The turning part of a hollow-shaft servo motor. z runs from the output face.

- Load, at z 0: six M4, 8 deep, and a 4 H7 dowel on a 50 mm circle; 42 H7 pilot.
- Front cover: 60.6 hole, z 0.8 to 2.
- Twenty magnets, 24 long, z 10.4 to 34.4, on a 61 diameter; their flux returns through this part. A plastic cage, 2 thick, lies under them. Stator bore 68.
- Bearing: 40 bore, z 41 to 51, shoulder 47.5; above it a nut, M38 x 1, 4 thick.
- Encoder ring: seat at z 55.3, 21.04 bore, three M2 on a 28.5 circle at 90, 200 and 340°.
- Rear cover: 22.5 hole, z 62 to 63.2.
- At least 16 clear right through for lines.
- 12 N m, 770 N thrust, 350 N sideways at z 0. Light parts are welcome.
- 1,500 a year.

Magnets, bearing and load must all run true to each other, so everything is cut on one piece of C45 bar. Plain steel also carries the magnets' flux. The bearing seat, pilot and output face are ground, and nickel plating keeps rust off.

No grinding wheel leaves a sharp corner, and at the shoulder at z 41 a radius above the bearing's own 0.3 would hold the ring off. So the seat has a groove at its foot, 39.6 in diameter and 2 wide, with a corner radius of 0.4 at most. Sunk 0.2 below the seat, that radius reaches only 0.2 up the shoulder and clears the ring's corner. The ring still sits on 6 mm of ground seat.

The steps get smaller from a 67 mm collar upward, so cage, magnets, nut and encoder ring all go on from the same side. The collar, at z 2.5 to 8.4, is the cage's seat. It also runs 0.5 behind the front cover and shields the gap round the 60 mm output boss.

The pilot is bored 28 deep instead of the few millimetres a spigot needs. That takes out about 0.2 kg and leaves 9.5 mm of steel behind the magnets.

Above the bearing seat an undercut of 36.6 lets the thread tool run out. The seat stops 1.5 below the bearing's top, so the nut pulls on the ring and not on the hub. The tube is 21 by 18, for an 18 mm clear bore.

CAD program (build123d, mm):

```python
"""Rotor hub. Output face, labyrinth collar, magnet yoke, bearing seat, nut thread and tube in one piece."""

from math import cos, radians, sin, tan
from build123d import *

HEIGHT = 64
HOUSING_Z = 2  # the housing's end lies this far behind the output face
PIN_D = 4
RECESS_DEPTH = 2
RECESS_Z = HEIGHT - RECESS_DEPTH
LEAD_IN = 0.5
EDGE = 0.3
SHEET_T = 1.2  # thickness of the front and rear covers
STATOR_BORE = 68
SHEETS, LAMINATION_T = 68, 0.35
STACK = SHEETS * LAMINATION_T
STACK_Z = 10.5
BEARING_ID = 40
BEARING_W = 10
INNER_SHOULDER_D = 47.5
BEARING_Z = 41
BEARING_TOP = BEARING_Z + BEARING_W
NUT_THREAD = 38
NUT_T = 4
TUBE_OD, BORE_D, TUBE_ROUND = 21, 18, 0.6
TUBE_TOP = RECESS_Z + SHEET_T
OUTPUT_D, OUTPUT_PCD, OUTPUT_HOLES, OUTPUT_THREAD_DEPTH = 60, 50, 6, 8
PILOT_D, PILOT_DEPTH = 42, 28
DOWEL_ANGLE, DOWEL_DEPTH = 30, 6
AIR_GAP = 0.5
MAGNET_T = 3
MAGNET_L = 24
ROTOR_D = STATOR_BORE - 2 * AIR_GAP
YOKE_D = ROTOR_D - 2 * MAGNET_T
MAGNET_Z = STACK_Z + (STACK - MAGNET_L) / 2
CAGE_T = 2
LABYRINTH_GAP = 0.5  # between the front cover and the collar that runs behind it
COLLAR_D, COLLAR_Z, COLLAR_TOP = ROTOR_D, HOUSING_Z + LABYRINTH_GAP, MAGNET_Z - CAGE_T
SEAT_GROOVE_D, SEAT_GROOVE_W, SEAT_GROOVE_R = BEARING_ID - 0.4, 2, 0.4  # lets the grinding wheel run out, and sinks the corner clear of the bearing's R0.3
UNDERCUT_D, UNDERCUT_Z, UNDERCUT_W = 36.6, BEARING_TOP - 1.5, 2
HUB_SHOULDER_Z = BEARING_TOP + NUT_T + 0.3
RING_PCD, RING_ANGLES = 28.5, (90, 200, 340)  # uneven, so that the ring fits one way only
METRIC = {2: (0.4, 1.6, 2.4), 3: (0.5, 2.5, 3.4), 4: (0.7, 3.3, 4.5)}
TAP_DEPTH = {"cover": 5, "earth": 6, "ring": 4, "clamp": 9, "carrier": 6.5}
REAM_STOCK, REAM_RUN_OUT = 0.2, 1.5
RUN_OUT = 3  # pitches of drilled hole under a thread


def polar(r, angle):
    return r * cos(radians(angle)), r * sin(radians(angle))


def on_circle(d, angles):
    return [polar(d / 2, a) for a in angles]


def evenly(count, start=0):
    return [start + 360 * k / count for k in range(count)]


def section(points):
    """A half section (r, z) to revolve about z."""
    with BuildSketch(Plane.XZ) as sketch:
        Polygon(*points, align=None)
    return sketch.sketch


def drilled(d, depth, thread=None, thread_depth=0):
    """A blind hole from z = 0 downward with its drill point; a thread is plain, at its major diameter."""
    mouth = [(thread / 2, 0), (thread / 2, -thread_depth), (d / 2, -thread_depth)] if thread else [(d / 2, 0)]
    with BuildPart() as hole:
        revolve(section([(0, 0), *mouth, (d / 2, -depth), (0, -depth - d / 2 / tan(radians(70)))]), Axis.Z)
    return hole.part


def tapped(thread, depth):
    pitch, drill, _ = METRIC[thread]
    return drilled(drill, depth + RUN_OUT * pitch, thread, depth)


def dowel_seat(d, depth):
    return drilled(PIN_D - REAM_STOCK, depth + REAM_RUN_OUT, d, depth)


def places(points, z, down=False):
    return [Location((x, y, z), (180 * down, 0, 0)) for x, y in points]


RING_SCREWS = on_circle(RING_PCD, RING_ANGLES)
OUTPUT_THREADS = on_circle(OUTPUT_PCD, evenly(OUTPUT_HOLES))
DOWEL_AT = polar(OUTPUT_PCD / 2, DOWEL_ANGLE)
HUB_FRONT = [(OUTPUT_D / 2 - LEAD_IN, 0), (OUTPUT_D / 2, LEAD_IN), (OUTPUT_D / 2, COLLAR_Z), (COLLAR_D / 2, COLLAR_Z)]
HUB_REAR = [
    (COLLAR_D / 2, COLLAR_TOP), (YOKE_D / 2, COLLAR_TOP), (YOKE_D / 2, MAGNET_Z + MAGNET_L - EDGE), (YOKE_D / 2 - EDGE, MAGNET_Z + MAGNET_L),
    (INNER_SHOULDER_D / 2, MAGNET_Z + MAGNET_L),
    (INNER_SHOULDER_D / 2, BEARING_Z), (SEAT_GROOVE_D / 2, BEARING_Z), (SEAT_GROOVE_D / 2, BEARING_Z + SEAT_GROOVE_W),
    (BEARING_ID / 2, BEARING_Z + SEAT_GROOVE_W), (BEARING_ID / 2, UNDERCUT_Z - LEAD_IN), (BEARING_ID / 2 - LEAD_IN, UNDERCUT_Z),
    (UNDERCUT_D / 2, UNDERCUT_Z), (UNDERCUT_D / 2, UNDERCUT_Z + UNDERCUT_W), (NUT_THREAD / 2, UNDERCUT_Z + UNDERCUT_W),
    (NUT_THREAD / 2, HUB_SHOULDER_Z - 0.7), (NUT_THREAD / 2 - 0.7, HUB_SHOULDER_Z),
    (TUBE_OD / 2, HUB_SHOULDER_Z), (TUBE_OD / 2, TUBE_TOP),
]
HUB_BORE = [
    (BORE_D / 2, TUBE_TOP), (BORE_D / 2, PILOT_DEPTH + LEAD_IN), (BORE_D / 2 + LEAD_IN, PILOT_DEPTH),
    (PILOT_D / 2, PILOT_DEPTH), (PILOT_D / 2, LEAD_IN), (PILOT_D / 2 + LEAD_IN, 0),
]

output_thread, ring_thread, dowel_hole = tapped(4, OUTPUT_THREAD_DEPTH), tapped(2, TAP_DEPTH["ring"]), dowel_seat(PIN_D, DOWEL_DEPTH)
with BuildPart() as hub:
    revolve(section(HUB_FRONT + HUB_REAR + HUB_BORE), Axis.Z)
    fillet(hub.edges().group_by(Axis.Z)[-1], TUBE_ROUND)
    fillet(hub.edges().sort_by_distance((0, SEAT_GROOVE_D / 2, BEARING_Z))[0], SEAT_GROOVE_R)
    with Locations(*places(OUTPUT_THREADS, 0, True)):
        add(output_thread, mode=Mode.SUBTRACT)
    with Locations(*places([DOWEL_AT], 0, True)):
        add(dowel_hole, mode=Mode.SUBTRACT)
    with Locations(*places(RING_SCREWS, HUB_SHOULDER_Z)):
        add(ring_thread, mode=Mode.SUBTRACT)

result = hub.part
```
